This is the +z half of a finger drive's gearbox, split at z = 0. The output axle is the origin; x points forward, y to the back.

1. Fixed 3 mm axles, heads 6 mm: (0, 0) and (−13.5, 0). Rotors end at z 4.15 and 3.65; the first carries a 12 mm ring magnet, z 1 to 4, the second an 11.3 mm worm wheel, up to z 1.5. Output axle load: 100 N across both halves.
2. Worm axis y −8: 4.5 mm nose, x −11.1 to −8.4, 26 N; 9 x 3 mm bearing, x −22.7 to −19.7, 60 N thrust; motor 12 (z) x 10 mm, behind x −24.4.
3. A 2 mm blade, z −1 to 1, 6.2 wide, centred at y −0.9, swings −45 to +100 degrees about a round eye 15.2 mm across. Keep it on its gear. Arch sweeps beyond radius 15.2.
4. Sensor 5.7 x 1.5 x 5.3 mm at (0, 8.55), z 1.3 to 6.6; lead exits rearward.
5. Housing floor: 11.2 mm below the axle, rising 8 degrees forward and ending at least 18 mm behind the axle; M2 screw 42.5 mm back along it. The housing's cover presses on the neck's straight back, which rises 12.5 degrees forward from (−23.5, 8.6). Width limit z 8.35.
6. Greased; 50,000 yearly.

Glass-filled nylon suits 50,000 mouldings a year and keeps the axle seats stiff. Everything inside opens toward the split plane: half seats for nose, bearing and motor, half the foot's nut pocket, and the blade's slit. The mould therefore needs no side slides for them.

The walls round the gears are 1.6 mm. Bosses inside hold the rotors endwise with 0.15 mm play. The output axle's seat is about 2.6 mm long between its chamfers, so 50 N gives 50 / (3 x 2.6), about 6 MPa. Lips in front of and behind the bearing take its thrust on the outer ring.

A collar reaches down to 0.15 mm above the blade's eye, so the blade cannot climb off its gear. The sensor stands between this collar and two ribs, and a slot in the rear wall lets its lead out.

The slit runs from −68 to +121 degrees, which leaves room for the blade's width at both ends. Two sunk screws close the halves.

The model, in FreeCAD:

```python
"""Gearbox lid."""

import math

import FreeCAD as App
import Part
from FreeCAD import Vector

DRAFT = 1  # degrees on moulded faces
LEAD_IN = 0.3  # chamfer of bores, spigots and shaft ends
BOX_R, BOX_HALF, BOX_WALL, BOX_EDGE = 13.5, 8, 1.6, 1.4
BOX_TILT = 8  # toward the palm
NECK_X, NECK_TOP = -23.5, 8.6
AXLE_GAP = 13.5
AXLE_BORE = 3.05
AXLE_HEAD = 6
AXLE_SUNK = 0.5
SLIT_W, SLIT_ENDS = 2.6, (-68, 121)
BOX_SCREWS = [(-12, 8.7), (-31, 0.9)]
SMALL_SCREW_D = 1.7
SMALL_HEAD_ROOM, SMALL_HEAD_SUNK = 3.5, 2
SLEEVE_X, SLEEVE_HALF, SLEEVE_WALL = -46, 7.6, 1.35
FOOT_X, FOOT_L, FOOT_DROP, FOOT_SOLE, FOOT_HALF = -42.5, 7.4, 11.2, 1, 4  # along the housing's floor
HEEL_X, HEEL_HALF = (-26, -18.5), 6  # a second sole, under the neck
NUT_AF = 4
NUT_H = 1.6
MOTOR_X = -24.4
MOTOR_W = 12
MOTOR_H = 10
MOTOR_GEARS = 9
WORM_MODULE = 0.5
WORM_D = 6
WHEEL_TEETH = 20
WORM_FRONT = -11.1
WORM_THREAD = 5.5
WORM_RELIEF = 2
WORM_COLLAR = 1.1
NOSE_D, NOSE_L, NOSE_PLAY, NOSE_SEAT_X, NOSE_SEAT_TOP = 4.5, 2.7, 0.1, (-10.9, -8.8), -6.4
BEARING_D = 9
BEARING_W = 3
BEARING_LIP_D = 8
BEARING_LIP = 1
WHEEL_TOP = 3.5
END_PLAY = 0.15
SLIP = 0.12
TANG_T = 2
KEEPER_BORE, KEEPER_D = 12.6, 15.5  # a collar in the lid keeps the tang's eye on the gear's shoulder
MAGNET_T = 3
SENSOR_L = 5.7
SENSOR_T = 1.5
SENSOR_W = 5.3
SENSOR_Y, SENSOR_TOP, SENSOR_RIB, SENSOR_RIB_X, SENSOR_WAY_Y, SENSOR_WAY_TOP = 8.55, 6.6, 0.9, 1.7, 5.2, 5.5
HUB_TOP = TANG_T / 2 + MAGNET_T
WORM_Y = -(WORM_D + WORM_MODULE * WHEEL_TEETH) / 2
WORM_NOSE, COLLAR_X = WORM_FRONT + NOSE_L, WORM_FRONT - WORM_THREAD - WORM_RELIEF
JOURNAL_X = COLLAR_X - WORM_COLLAR
HOLLOW_R = 0.005  # of a drafted outline's hollow corners, at the wide end


def polar(r, angle):
    return r * math.cos(math.radians(angle)), r * math.sin(math.radians(angle))


def tan(angle):
    return math.tan(math.radians(angle))


def outline(steps, z):
    """A closed wire through points at height z; a pair (middle, end) in place of a point is an arc."""
    edges, here = [], steps[0]
    for step in (*steps[1:], steps[0]):
        if isinstance(step[0], tuple):
            edges.append(Part.Arc(*[Vector(*p, z) for p in (here, *step)]).toShape())
            here = step[1]
        elif math.dist(here, step) > 1e-6:
            edges.append(Part.LineSegment(Vector(*here, z), Vector(*step, z)).toShape())
            here = step
    return Part.Wire(edges)


def left(p, q):
    """The unit normal on the left of the way from p to q."""
    length = math.dist(p, q)
    return (p[1] - q[1]) / length, (q[0] - p[0]) / length


def shift(p, n, d):
    return p[0] + d * n[0], p[1] + d * n[1]


def inset(steps, d):
    """The steps of a counterclockwise outline moved inward by d, with arcs round its hollow corners.

    Arcs in the outline must be tangent to the lines beside them, and given by their true middle.
    """
    ends = [step[1] if isinstance(step[0], tuple) else step for step in steps]
    normals = [left(ends[k - 1], ends[k]) for k in range(len(ends))]
    moved = []
    for k, step in enumerate(steps):
        after = (k + 1) % len(steps)
        a, b = normals[k], normals[after]
        if isinstance(step[0], tuple):
            moved.append((shift(step[0], a, d), shift(ends[k], b, d)))
            continue
        if isinstance(steps[after][0], tuple):
            moved.append(shift(ends[k], a, d))
            continue
        scale = 1 + a[0] * b[0] + a[1] * b[1]
        mitre = (a[0] + b[0]) / scale, (a[1] + b[1]) / scale
        if a[0] * b[1] - a[1] * b[0] > -1e-6:
            moved.append(shift(ends[k], mitre, d))
        else:
            centre, r = shift(ends[k], mitre, -HOLLOW_R), HOLLOW_R + d
            moved.append(shift(centre, a, r))
            moved.append((shift(centre, mitre, r / math.hypot(*mitre)), shift(centre, b, r)))
    return moved


def rectangle(x0, x1, y0, y1):
    return [(x0, y0), (x1, y0), (x1, y1), (x0, y1)]


def prism(steps, z0, z1, draft=0.0):
    """The outline raised from z0 to z1, narrowing toward z1 by the draft."""
    if not draft:
        return Part.Face(outline(steps, z0)).extrude(Vector(0, 0, z1 - z0))
    narrow = inset(steps, abs(z1 - z0) * tan(draft))
    return Part.makeLoft([outline(inset(steps, 0), z0), outline(narrow, z1)], True, True)


def post(at, d, z0, z1, draft=DRAFT):
    """A round boss or core pin, d across at z0 and narrowing toward z1."""
    base, axis, high = Vector(*at, z0), Vector(0, 0, z1 - z0), abs(z1 - z0)
    if draft:
        return Part.makeCone(d / 2, d / 2 - high * tan(draft), high, base, axis)
    return Part.makeCylinder(d / 2, high, base, axis)


def lead_in(at, d, z, way):
    """The chamfer of a bore whose mouth lies at z, and which runs on up (way 1) or down (way -1)."""
    return post(at, d + 2 * LEAD_IN, z, z + way * (LEAD_IN + 0.1), 45)


def hexagon(af):
    return [polar(af / math.sqrt(3), 60 * k) for k in range(6)]


def placed(shape, placement):
    return shape.transformed(placement.toMatrix())


# the middle of the foot's sole
FOOT = (App.Placement(Vector(0, 0, 0), App.Rotation(Vector(0, 0, 1), BOX_TILT))
        * App.Placement(Vector(FOOT_X, -FOOT_DROP, 0), App.Rotation()))
SLEEVE_TOP, SLEEVE_LOW = WORM_Y + MOTOR_H / 2 + SLEEVE_WALL, WORM_Y - MOTOR_H / 2 - SLEEVE_WALL


def neck_tangent():
    """The angle round the head at which the neck's back touches it."""
    return math.degrees(math.atan2(NECK_TOP, NECK_X) - math.acos(BOX_R / math.hypot(NECK_X, NECK_TOP)))


def knuckle_outline(inset=0.0):
    """The round head and the neck, whose back is a tangent of the head."""
    r, touch = BOX_R - inset, neck_tangent()
    shoulder, rear = polar(r, touch), NECK_X + inset
    top = (rear, shoulder[1] + (shoulder[0] - rear) / tan(touch))
    head = (polar(r, (touch - 90) / 2), shoulder)
    if not inset:
        return [(rear, -r), (0, -r), head, top]
    wall_x, wall_y = JOURNAL_X + BEARING_LIP, SLEEVE_TOP - 0.4
    return [(wall_x, -r), (0, -r), head, top, (rear, wall_y), (wall_x - 1, wall_y), (wall_x, wall_y - 1)]


def along_worm(shape):
    """Lays what is built about Z on the worm's axis."""
    return placed(shape, App.Placement(Vector(0, WORM_Y, 0), App.Rotation(Vector(0, 1, 0), 90)))


def sensor_way():
    """The slot in the lid's rear wall through which the sensor's lead leaves."""
    return rectangle(NECK_X - 0.5, NECK_X + BOX_WALL + 0.5, SENSOR_WAY_Y - 0.6, SENSOR_WAY_Y + 0.6)


floor, axles = BOX_HALF - BOX_WALL, [(0, 0), (-AXLE_GAP, 0)]
lug, lug_r = BOX_SCREWS[1], 2.9

half = prism(knuckle_outline(), 0, BOX_HALF, DRAFT)
half = half.makeFillet(BOX_EDGE, [e for e in half.Edges
                                  if e.BoundBox.ZMin > BOX_HALF - 0.01 and e.CenterOfMass.x > NECK_X + 1])
sleeve = prism([(SLEEVE_X, SLEEVE_LOW), (NECK_X + 1.2, SLEEVE_LOW), (NECK_X + 1.2, SLEEVE_TOP),
                (lug[0] + lug_r, SLEEVE_TOP), (lug[0] + lug_r, lug[1]),
                ((lug[0], lug[1] + lug_r), (lug[0] - lug_r, lug[1])),
                (lug[0] - lug_r, SLEEVE_TOP), (SLEEVE_X, SLEEVE_TOP)], 0, SLEEVE_HALF, DRAFT)
half = half.fuse(sleeve)
half = half.fuse(placed(prism(rectangle(-FOOT_L / 2, FOOT_L / 2, 0, 4.2), 0, FOOT_HALF, DRAFT / 2), FOOT))
half = half.fuse(placed(prism(rectangle(HEEL_X[0] - FOOT_X, HEEL_X[1] - FOOT_X, 0, 1.4), 0, HEEL_HALF, DRAFT / 2), FOOT))
half = half.removeSplitter()
half = half.cut(prism(knuckle_outline(BOX_WALL), 0, floor, DRAFT))

# bosses that hold the gears endwise, and the screw's boss
for at, top in zip(axles, (HUB_TOP + 2 * END_PLAY, WHEEL_TOP + 2 * END_PLAY)):
    half = half.fuse(post(at, 6.4, floor + 0.2, top))
    half = half.cut(lead_in(at, AXLE_BORE, top, 1))
half = half.fuse(post(BOX_SCREWS[0], 5, floor + 0.2, 0).common(prism(knuckle_outline(BOX_WALL / 2), 0, BOX_HALF)))

# the collar over the tang's eye; the sensor stands in a seat of the floor, between the collar and two ribs
eye, end, back = TANG_T / 2 + END_PLAY, (SENSOR_L + SLIP) / 2, SENSOR_Y + (SENSOR_T + SLIP) / 2
half = half.fuse(post((0, 0), KEEPER_D, floor + 0.2, eye).cut(post((0, 0), KEEPER_BORE, floor + 0.3, 0, -DRAFT)))
for x in (SENSOR_RIB_X, -SENSOR_RIB_X):
    half = half.fuse(prism(rectangle(x - SENSOR_RIB / 2, x + SENSOR_RIB / 2, back, BOX_R - BOX_WALL / 2),
                           floor + 0.3, SENSOR_TOP - SENSOR_W * 0.7, DRAFT / 2))
half = half.removeSplitter()
half = half.cut(prism(rectangle(-end, end, 2 * SENSOR_Y - back, back), floor - 0.1, SENSOR_TOP))
half = half.cut(prism(sensor_way(), 0, SENSOR_WAY_TOP, DRAFT / 2))

# bearing of the worm's nose, open toward the wheel
half = half.fuse(prism(rectangle(*NOSE_SEAT_X, BOX_WALL / 2 - BOX_R, NOSE_SEAT_TOP), floor + 0.2, 0, DRAFT / 2))
half = half.removeSplitter()
half = half.cut(along_worm(post((0, 0), NOSE_D + NOSE_PLAY, WORM_FRONT, WORM_NOSE, 0)))

# pocket of the gearmotor: square round its gears, round round its can
motor = rectangle(SLEEVE_X - 1, MOTOR_X + 0.05, WORM_Y - MOTOR_H / 2 - 0.09, WORM_Y + MOTOR_H / 2 + 0.09)
can = along_worm(post((0, 0), MOTOR_W + SLIP, SLEEVE_X - 2, MOTOR_X, 0)).fuse(
    prism(rectangle(MOTOR_X - MOTOR_GEARS - 0.1, 0, -20, 0), -1, MOTOR_W / 2 + 0.1))
half = half.cut(prism(motor, 0, MOTOR_W / 2 + 0.2, DRAFT / 2).common(can))

# seat of the worm's ball bearing, between two lips that bear on its outer ring
half = half.cut(along_worm(post((0, 0), BEARING_LIP_D, MOTOR_X - 1, JOURNAL_X + BEARING_LIP + 1, 0)))
half = half.cut(along_worm(post((0, 0), BEARING_D + 0.05, JOURNAL_X - BEARING_W - SLIP / 2, JOURNAL_X + SLIP / 2, 0)))

# slit for the tang, whose ends are the arch's last stops
first, last = SLIT_ENDS
half = half.cut(prism([polar(9, first), polar(20, first), (polar(20, 30), polar(20, last)),
                       polar(9, last), (polar(9, 30), polar(9, first))], -1, SLIT_W / 2))

# the foot's nut pocket and screw hole
upright = FOOT * App.Placement(Vector(0, 0, 0), App.Rotation(Vector(1, 0, 0), -90))
turned = upright * App.Placement(Vector(0, 0, 0), App.Rotation(Vector(0, 0, 1), 90))
half = half.cut(placed(prism(hexagon(NUT_AF + SLIP), FOOT_SOLE, FOOT_SOLE + NUT_H + SLIP), turned))
half = half.cut(placed(post((0, 0), 2.2, -1, 3.6, 0), upright))

for at in axles:
    half = half.cut(post(at, AXLE_BORE, 0, BOX_HALF, 0))
    half = half.cut(post(at, AXLE_HEAD + 0.5, BOX_HALF - AXLE_SUNK, BOX_HALF + 1, 0))
    half = half.cut(lead_in(at, AXLE_BORE, BOX_HALF - AXLE_SUNK, -1))
for at in BOX_SCREWS:
    half = half.cut(post(at, SMALL_SCREW_D + 0.25, 0, BOX_HALF, 0))
    half = half.cut(post(at, SMALL_HEAD_ROOM, BOX_HALF - SMALL_HEAD_SUNK, BOX_HALF + 1, 0))

result = half.removeSplitter()
Part.show(result)
```
